This panel closes the front of a drum cabinet and carries its door.

- Datum: the cabinet's middle, and the floor.
- Polypropylene neighbours: corner posts 12 thick, whose edges stand at x ±467; a deck whose top is at 76; a roof whose underside is at 1440. The joints must hold spilled acid.
- The door leaf is 801 × 1266 with corners of radius 10, centred at x 0, height 749, and lies flush in the panel.
- Three hinges with pins at x −401.5, at heights 208, 749 and 1290. Each has two M4 countersunk screws in the panel, 12.5 outward of the pin and 14.5 above and below its middle.
- The door weighs about 16 kg, its middle 400 from the pins, and swings 170°.

Make 40 a year.

Polypropylene sheet 12 thick matches the posts and welds to them. The panel is 934 × 1364, with a 2 mm bevel round its outer face for the weld bead.

The opening is 805 × 1270, which leaves 2 mm round the door. Its corners have radius 12, so the gap stays even round the leaf's radius of 10. That leaves stiles of 64.5, a top rail of 56 and a sill of 38.

The hinge screws go into six M4 threads tapped through the full 12 mm, at x −414. With the door open, its 160 N at 400 pulls the top hinge with 160 × 400 / 1082 = 59 N, or about 30 N a screw. Even if the hinge's leverage trebles that, it is light for nearly three diameters of thread in plastic, so no inserts are needed.

A router cuts opening, outline, bevel and core holes in one clamping; the threads are tapped afterwards.

The part in FreeCAD (millimetres):

```python
"""Cabinet front."""

import FreeCAD as App
import Part
from FreeCAD import Vector

M4 = (4, 0.7)
WALL = 12
CORNER = 38  # outside radius of the posts
SEAM = 2  # weld bevel round each wall
PLINTH = 64
DECK_Z = PLINTH + WALL
CAB_W, CAB_H = 1010, 1452
CAB_FLAT = CAB_W / 2 - CORNER
ROOF_Z = CAB_H - WALL
CAB_FRONT = (-CAB_FLAT, CAB_FLAT, DECK_Z, ROOF_Z)
DOOR_GAP = 2
DOOR_R = 12
CAB_OPENING = (-402.5, 402.5, 114, 1384)
HINGE_HOLES = (12.5, 14.5)
CAB_HINGE_PITCH = 541


def mid(panel):
    return (panel[0] + panel[1]) / 2, (panel[2] + panel[3]) / 2


def span(panel):
    return panel[1] - panel[0], panel[3] - panel[2]


class Doorway:
    """What a door and its wall share. side is -1 for hinges at the left, 1 at the right."""

    def __init__(self, opening, side, hinge_pitch):
        self.opening = opening
        (x, z), half = mid(opening), span(opening)[0] / 2
        self.axis = x + side * (half - DOOR_GAP / 2)
        self.hinges = [(self.axis, z + k * hinge_pitch) for k in (-1, 0, 1)]
        self.wall_screws = [(self.axis + side * HINGE_HOLES[0], h + k * HINGE_HOLES[1]) for _, h in self.hinges for k in (-1, 1)]


CAB_DOOR = Doorway(CAB_OPENING, -1, CAB_HINGE_PITCH)


def board(panel, thickness=WALL):
    """A plate under z = 0, with x and y as x and z on the machine."""
    return Part.makeBox(*span(panel), thickness, Vector(panel[0], panel[2], -thickness))


def wall(panel, thickness=WALL):
    """A board with a weld bevel round its outer face."""
    plate = board(panel, thickness)
    top_edges = [e for e in plate.Edges if e.CenterOfMass.z > -thickness / 4]
    return plate.makeChamfer(SEAM, top_edges)


def window(part, opening, radius, depth=WALL):
    block = board(opening, depth)
    corners = [e for e in block.Edges if abs(e.CenterOfMass.z + depth / 2) < depth / 4]
    return part.cut(block.makeFillet(radius, corners))


def drill(part, places, d, depth=WALL):
    return part.cut([Part.makeCylinder(d / 2, depth, Vector(x, y, -depth)) for x, y in places])


panel = CAB_FRONT
door = CAB_DOOR

part = wall(panel)
part = window(part, door.opening, DOOR_R)
part = drill(part, door.wall_screws, M4[0])

# centred on the panel
x, z = mid(panel)
result = part.translated(Vector(-x, -z, 0))
Part.show(result)
```
